The brake disc on a spindle's tail must run midway between two pads that stand only 0.5 mm off it when open. Bearing positions vary from unit to unit, so a spacer ahead of the disc has to take up the difference.

The spacer lies between the encoder wheel and the disc's hub, which is 100 mm across. From the wheel's rear face toward the tail, the hub should begin at about 3; the fitter measures the exact distance once the bearings are set. A flange nut clamps the whole stack.

The shaft is 77.99 mm, with two opposite keys, 8 mm wide and 83 mm across their tops, running through the spacer's place. They drive the wheel and the disc; the spacer carries no torque. A fixed cover surrounds the stack from 2 to 8 with a 101 mm bore, which should stay closed against dirt. A new spacer is fitted after each bearing change. 400 a year for new spindles.

Grinding one plain ring is the simplest way to place the disc, and it leaves the disc itself a finished part. The ring is nominally 3 thick and is supplied with 0.45 of stock on each face, so the fitter can grind it to the measured distance, with both faces parallel.

The bore is 78.04, a sliding fit on the shaft. Two keyways, 8.2 wide and 83.4 across, pass over the keys with 0.1 at each side and 0.2 above. The keys therefore drive the disc without bearing on the spacer.

Its outside is 100, like the hub's. Where it enters the cover's bore it carries on the same 0.5 gap.

It is turned from quenched and tempered 42CrMo4 tube, and the keyways are broached through. Oil protects it from rust.

The part in CadQuery (millimetres):

```python
"""Disc spacer."""

import cadquery as cq

SLIP = 0.04  # play of caps, spacers and sliding fits, on the diameter
RING_EDGE = 0.4
TAIL_D = 78
KEY = (25, 8, 5)
KEY_SUNK = 2.5
KEY_PLAY = 0.2
REAR_LAND_D = 100
DISC_SPACER_L = 3
KEYWAY_SPAN = TAIL_D + 2 * (KEY[2] - KEY_SUNK + KEY_PLAY)


def plain_ring(bore, outside, length):
    return (
        cq.Workplane("XY")
        .circle(outside / 2)
        .circle(bore / 2)
        .extrude(length)
        .edges("%CIRCLE")
        .chamfer(RING_EDGE)
    )


keyway = cq.Workplane("XY").box(
    KEYWAY_SPAN, KEY[1] + KEY_PLAY, DISC_SPACER_L, centered=(True, True, False)
)  # passes over both keys

result = plain_ring(TAIL_D + SLIP, REAR_LAND_D, DISC_SPACER_L).cut(keyway)
```
